The body is the fixed frame of an electric slider, 10,000 a year, whose table travels 106 mm and is 102 mm long over its end covers. With heights from the base, x from the centre line and y from the drive end, it carries a 24 x 8 mm rail, 180 mm long, at height 5 (nine M4 x 8 screws at 20 mm pitch from y 35 to 195, reaching 4.5 mm below the rail), and lets pass a guide block 40 mm wide up to 19, a table foot 33.4 mm wide up to 34.4, and a 17 mm neck out of the top; a 25 mm steel band on two 3 x 1 mm magnet strips covers that opening at 38. Machine screws (M4) sit at x ±24, y 35 and 155, 3 mm dowels below at y 45 and 145, and the rear housing, at the drive end, needs M4 threads at x ±23, heights 6 and 18, the front one only two of these (x -23 at height 18, x 23 at height 6), each with dowels at x ±24, height 12, while the rail passes on 52 N m of roll among dust.

One constant section holds the rail, the moving foot and the band, so the body is extruded in 6061-T6, sawn to 210 mm, milled and anodised. That length leaves 1 mm beyond the table's covers at each stop.

The lower bay is 41.2 mm wide and the room above it 34.6 mm, which gives block and foot 0.6 mm on each side. The 19 mm slot leaves 1 mm beside the neck. A recess 26 mm wide, its floor 1 mm below the band, takes the magnets.

An extruded seat isn't straight enough for the rail, so it has 0.4 mm of stock and is milled to 24.2 mm: the rail lies against one flank with 0.2 mm free at the other. The floor is 5 mm thick, so the 4.5 mm of rail screw stays inside it.

The end screws use ports that run the whole length in the extrusion; only 11 mm at each end is tapped. Four 4.5 mm holes through the 24 mm shoulders take the machine's screws from above.

The model, in CadQuery:

```python
"""Body. z is the height from its base; y = 0 is its drive end and it runs toward -y, so that y 35 in the text is -35 here."""

import math
import cadquery as cq

PITCH = {2.5: 0.45, 3: 0.5, 4: 0.7, 5: 0.8, 18: 1}
CLEAR = {2.5: 2.9, 3: 3.4, 4: 4.5}
DRILL_ANGLE = 140
PIN_D = 3  # dowels and locating holes
PIN_DEPTH = 3
PIN_SLOT = 4
BREAK = 0.3  # chamfer of the mounting holes
DOWEL_DEPTH = (4.5, 5.5)  # reamed, drilled
DOWEL_HOLES = (2.98, 3.02)  # pressed, free
STROKE = 100
OVERTRAVEL = 3
TRAVEL = STROKE + 2 * OVERTRAVEL
TABLE_END = 52  # table's middle to the body's end, at either stop
BODY_L = TRAVEL + 2 * TABLE_END
BODY_W = 58
BODY_H = 38.5
RIDGE_W = 38
SHOULDER_H = 24
FLANK_Z = (4.5, 19)
FLANK_DEPTH = 1.5
FLANK_SLOPE = 1
RECESS_W = 26
SLOT_W = 19
ROOM_W = 34.6
ROOM_Z = (7, 35)
BAY_W = 41.2  # the room's lower part, in which the guide block runs
BAY_Z = 20
PORT_X = 23
PORT_Z = (6, 18)
PORT_THREAD = 11
PORT_GAP = 2.2  # the upper screw ports are open to the bay
BODY_DOWELS = [(s * 24, sum(PORT_Z) / 2) for s in (-1, 1)]  # in each end: they set the front housing to the rail's seat, and keep the rear one upright while it is aligned
MOUNT_X = 24
MOUNT_Y = (-35, -155)
BASE_PIN_Y = (-45, -145)  # hole and slot underneath
PORTS = [(s * PORT_X, z) for s in (-1, 1) for z in PORT_Z]
MOUNTS = [(s * MOUNT_X, y) for s in (-1, 1) for y in MOUNT_Y]
RAIL_Z = 5
RAIL = (24, 180, 8)
RAIL_MID = -115
RAIL_PLAY = 0.2  # beside the rail, which lies against its seat's -x flank
RAIL_STOCK = 0.4  # in the seat, as extruded
RAIL_PITCH = 20
RAIL_HOLES = 9
RAIL_Y = [RAIL_MID + (k - (RAIL_HOLES - 1) / 2) * RAIL_PITCH for k in range(RAIL_HOLES)]
BAND_Z = 38
MAGNET = (3, 1)


def outline(corners):
    """A polygon of corners (u, v, radius)."""
    points = [(u, v) for u, v, _ in corners]
    shape = cq.Sketch().polygon([*points, points[0]])
    for u, v, radius in corners:
        shape = shape.reset().vertices(cq.selectors.NearestToPointSelector((u, v, 0))).fillet(radius)
    return shape.reset()


def both_sides(half):
    return [*half, *((-c[0], *c[1:]) for c in reversed(half))]


def reamed(d):
    """A blind dowel hole with its drill point, from the origin toward +y."""
    drill = PIN_D - 0.2
    reamed_depth, depth = DOWEL_DEPTH
    tip = drill / 2 / math.tan(math.radians(DRILL_ANGLE / 2))
    return (
        cq.Workplane("XY")
        .polyline([(0, 0), (d / 2, 0), (d / 2, reamed_depth), (drill / 2, reamed_depth), (drill / 2, depth), (0, depth + tip)])
        .close()
        .revolve(360, (0, 0, 0), (0, 1, 0))
    )


def body_section():
    side, ridge, room, bay, seat = BODY_W / 2, RIDGE_W / 2, ROOM_W / 2, BAY_W / 2, RAIL[0] / 2 - RAIL_STOCK
    step = BAND_Z - MAGNET[1]
    half = [(side, 0, 0.5), (side, FLANK_Z[0], 0.4), (side - FLANK_DEPTH, FLANK_Z[0] + FLANK_SLOPE, 0.4), (side - FLANK_DEPTH, FLANK_Z[1] - FLANK_SLOPE / 2, 0.4),
            (side, FLANK_Z[1], 0.4), (side, SHOULDER_H, 1.5), (ridge, SHOULDER_H, 0.5), (ridge, BODY_H, 2.5), (RECESS_W / 2, BODY_H, 0.4), (RECESS_W / 2, step, 0.2),
            (SLOT_W / 2, step, 0.4), (SLOT_W / 2, ROOM_Z[1], 0.4), (room, ROOM_Z[1], 0.5), (room, BAY_Z, 0.5), (bay, BAY_Z, 0.4), (bay, ROOM_Z[0], 1.4),
            (seat, ROOM_Z[0], 0.4), (seat, RAIL_Z + RAIL_STOCK, 0.4)]
    return (
        outline(both_sides(half))
        .push(PORTS)
        .circle((4 - PITCH[4]) / 2, mode="s")
        .reset()
        .push([(0, PORT_Z[1])])
        .rect(2 * PORT_X, PORT_GAP, mode="s")
        .reset()
    )


body = cq.Workplane("XZ").placeSketch(body_section()).extrude(BODY_L)

# the rail's seat
body = body.cut(
    cq.Workplane("XY")
    .box(RAIL[0] + RAIL_PLAY, BODY_L, ROOM_Z[0], centered=(True, True, False))
    .translate((RAIL_PLAY / 2, -BODY_L / 2, RAIL_Z))
)

# M4
body = body.cut(cq.Workplane("XY").pushPoints([(0, y) for y in RAIL_Y]).circle(4 / 2).extrude(RAIL_Z))

# for M4 screws into the machine
body = (
    body.copyWorkplane(cq.Workplane("XY", origin=(0, 0, SHOULDER_H)))
    .pushPoints(MOUNTS)
    .cskHole(CLEAR[4], CLEAR[4] + 2 * BREAK, 90)
)

# M4 in both ends of the screw ports
for y in (0, PORT_THREAD - BODY_L):
    body = body.cut(cq.Workplane("XZ", origin=(0, y, 0)).pushPoints(PORTS).circle(4 / 2).extrude(PORT_THREAD))

dowel_hole = reamed(DOWEL_HOLES[0])
for y, turn in ((0, 180), (-BODY_L, 0)):
    for x, z in BODY_DOWELS:
        body = body.cut(dowel_hole.rotate((0, 0, 0), (0, 0, 1), turn).translate((x, y, z)))

# 3 H9 for the machine's dowels
body = body.cut(cq.Workplane("XY").center(0, BASE_PIN_Y[0]).circle(PIN_D / 2).extrude(PIN_DEPTH))
body = body.cut(cq.Workplane("XY").center(0, BASE_PIN_Y[1]).slot2D(PIN_SLOT, PIN_D, 90).extrude(PIN_DEPTH))

result = body
```
